Torque leaves a robot joint through this flange and enters the next link: up to 107 N m, reversing, with about 48 N m of tipping. 800 a year, two in each arm.

Heights are from the end face of the fixed link. Angles run anticlockwise from the next link's dowel, seen from that link. The joint's hub, Ø39.96, ends at 8.46. It has eight M4 threads on Ø33, evenly spaced from 0°, and three Ø4 dowels on Ø24, 4.5 proud and unevenly spaced, at 22.5°, 157.5° and 247.5°, so that parts fit one way only. Round it the bearing's inner ring ends at 7; a shim on it, up to Ø49, must be clamped with a nip of 0.04. The shim is nominally 0.2; each bearing is measured in its seat, and its shim chosen from 0.1 to 0.35, in steps of 0.025, to give this nip. A fixed cap, Ø56 to Ø70, rises to 9 and must not be touched.

The next link has a Ø83 bore with an inner shoulder at 14, and begins at 0.5. Eight radial M3 screws at height 5, evenly spaced from 22.5° and with their tips 36.8 from the axis, and one Ø3 dowel into the shoulder, 38.5 from the axis, hold it.

Wires pass through the centre, gripped by a rubber plug Ø16.7 and 5.5 long.

The three dowels carry the torque: 107 / (3 × 0.012) ≈ 3 kN each. They reach 4.5 mm into the plate, so that presses 3,000 / (4 × 4.5) ≈ 167 MPa on the hole. It reverses, so I choose 7075-T6, which yields near 500 MPa, over 6061 at about 275.

The shape is a shallow turned cup. Its plate lies between 8.5 and 14. A recess Ø40 and 1.3 mm deep centres on the hub, and the ring round it meets the shim. The hub's face stands 0.04 mm short of the plate, so the M4 screws nip the bearing first.

A groove out to Ø71 passes over the fixed cap with 0.5 mm to spare and leaves 4.5 mm of plate. Outside it a skirt, Ø82.93, slides into the next link. Its 6 mm wall is tapped through, and the radial M3 screws engage 4.7 mm of it.

The bore is Ø15.5, so the Ø16.7 plug is squeezed onto the wires. The link's dowel is pressed 5 mm deep.

The part in CadQuery (millimetres):

```python
"""Large output flange. The next link slides over its skirt, up to its face."""

import math
import cadquery as cq

CLEARANCE = {2: 2.4, 2.5: 2.9, 3: 3.4, 4: 4.5, 5: 5.5, 6: 6.6}
PRESS = 0.02
EDGE = 0.3  # chamfers
SHIM_T = 0.2
SEAM_GAP = 0.5
BEARING_BACK = -3
SKIRT_PLAY = 0.07
HUB_DOWELS = (0, 3, 5)

m, band_w, radial_screws = 3, 9, 8
dowel_d, pin_pcd, pin_d = 3, 24, 4
cross_d, cross_od, cross_pitch, cross_w = 40, 65, 52, 10
hub_m, hub_pcd, hub_screws = 4, 33, 8
skirt_d, tube_d = 83, 15

shoulder_d = round(cross_pitch - 4.5)  # outside of what clamps the inner ring
cap_d = cross_od + 5
bearing_front = BEARING_BACK + cross_w
hub_front, cap_front, output_face = bearing_front + 1.5, bearing_front + 2, bearing_front + 7
dowel_r = skirt_d / 2 - dowel_d
screw_level = SEAM_GAP + band_w / 2
DOWEL_SEAT = 5  # how deep a dowel is pressed in


def polar(r, angle):
    return r * math.cos(math.radians(angle)), r * math.sin(math.radians(angle))


def spaced(count, start=0):
    """Angles of an even ring; start is counted in steps."""
    return [(k + start) * 360 / count for k in range(count)]


hub_dowel_angles = [spaced(hub_screws, 0.5)[k] for k in HUB_DOWELS]
flange_bore = tube_d + 0.5
bore, skirt, inside, shoulder = flange_bore / 2, (skirt_d - SKIRT_PLAY) / 2, cap_d / 2 + 0.5, bearing_front + SHIM_T
lip_floor = cap_front + 0.5  # in the output flange, over the cap's lip

flange = (
    cq.Workplane("XZ")
    .polyline([
        (bore, output_face), (skirt, output_face), (skirt, SEAM_GAP), (inside, SEAM_GAP),
        (inside, lip_floor), (shoulder_d / 2, lip_floor), (shoulder_d / 2, shoulder),
        (cross_d / 2, shoulder), (cross_d / 2, hub_front), (bore, hub_front),
    ])
    .close()
    .revolve(360, (0, 0), (0, 1))
)

# Chamfers: the bearing's seat, the bore, the skirt's end and the face's rim
flange = flange.edges(cq.selectors.RadiusNthSelector(1)).edges("<Z").chamfer(EDGE)
flange = flange.edges(cq.selectors.RadiusNthSelector(0)).chamfer(EDGE)
flange = flange.faces("<Z").edges().chamfer(EDGE)
flange = flange.faces(">Z").edges(cq.selectors.RadiusNthSelector(-1)).chamfer(0.8)

# Hub screws and pins
flange = (
    flange.faces(">Z").workplane(origin=(0, 0, output_face))
    .polarArray(hub_pcd / 2, 0, 360, hub_screws)
    .hole(CLEARANCE[hub_m])
)
flange = (
    flange.faces(">Z").workplane(origin=(0, 0, output_face))
    .pushPoints([polar(pin_pcd / 2, a) for a in hub_dowel_angles])
    .hole(pin_d + PRESS)
)

# The dowel's reamed seat; it ends in the drill's point
seat_d, core = dowel_d - PRESS, 2.8
drilled = DOWEL_SEAT + 0.6
dowel_hole = (
    cq.Workplane("XZ", origin=(dowel_r, 0, output_face))
    .polyline([
        (0, 0.5), (seat_d / 2, 0.5), (seat_d / 2, -DOWEL_SEAT), (core / 2, -DOWEL_SEAT),
        (core / 2, -drilled), (0, -drilled - 0.3 * core),
    ])
    .close()
    .revolve(360, (0, 0), (0, 1))
)
flange = flange.cut(dowel_hole)

# Radial screws through the skirt
screw_hole = cq.Workplane("YZ", origin=(0, 0, screw_level)).circle(m / 2).extrude(skirt_d / 2 + 0.5)
for angle in spaced(radial_screws, 0.5):
    flange = flange.cut(screw_hole.rotate((0, 0, 0), (0, 0, 1), angle))

result = flange
```
